- Spreads a coil spring's push evenly onto an O-ring that seals a sliding piston.
- Below: a greased O-ring, 5 × 1 mm, in a 45° seat.
- Above: a spring 6.5 mm outside and 5.7 mm inside, pressing with 1.4 N.
- Through the centre: a polished piston, 5.05 mm across, which must not be scratched or held.
- Around it: a smooth bore, 7.04 mm across at its narrowest. The part has to follow the O-ring down as that wears.
- Steam at 121 °C; sample vapour possible.
- Twelve in each pipette, 240,000 a year.

A coil's end touches unevenly, and a soft O-ring would take its shape. A stiff flat washer between them evens this out.

Bore and piston leave little room. With 0.1 mm of clearance on each side, the ring is 6.84 mm outside and 5.25 mm inside, so it moves freely and touches neither hard. That leaves a band 0.8 mm wide, and I make it 0.9 mm thick so that it stays flat under 1.4 N.

PP is soft against the polished piston, bears steam and is cheap at 240,000 a year. The mould is two plates and a core pin, with many cavities. A gate's stub on the round edge could jam in the bore, so one side is cut to a flat, 0.5 mm inside the bore's radius, and the gate sits there.

CAD program (CadQuery, mm):

```python
"""Support ring."""

import cadquery as cq

GATE_SINK = 0.5  # room for a gate's vestige
PISTON_D = 5.05
SUPPORT_H = 0.9
SEAL_BORE_R = 3.52

ring = (
    cq.Workplane("XY")
    .circle(3.42)
    .circle(PISTON_D / 2 + 0.1)
    .extrude(SUPPORT_H)
    .cut(
        cq.Workplane("YZ")
        .workplane(offset=SEAL_BORE_R - GATE_SINK)
        .rect(10, 10)
        .extrude(5)
    )  # flat for the gate
)

result = ring
```
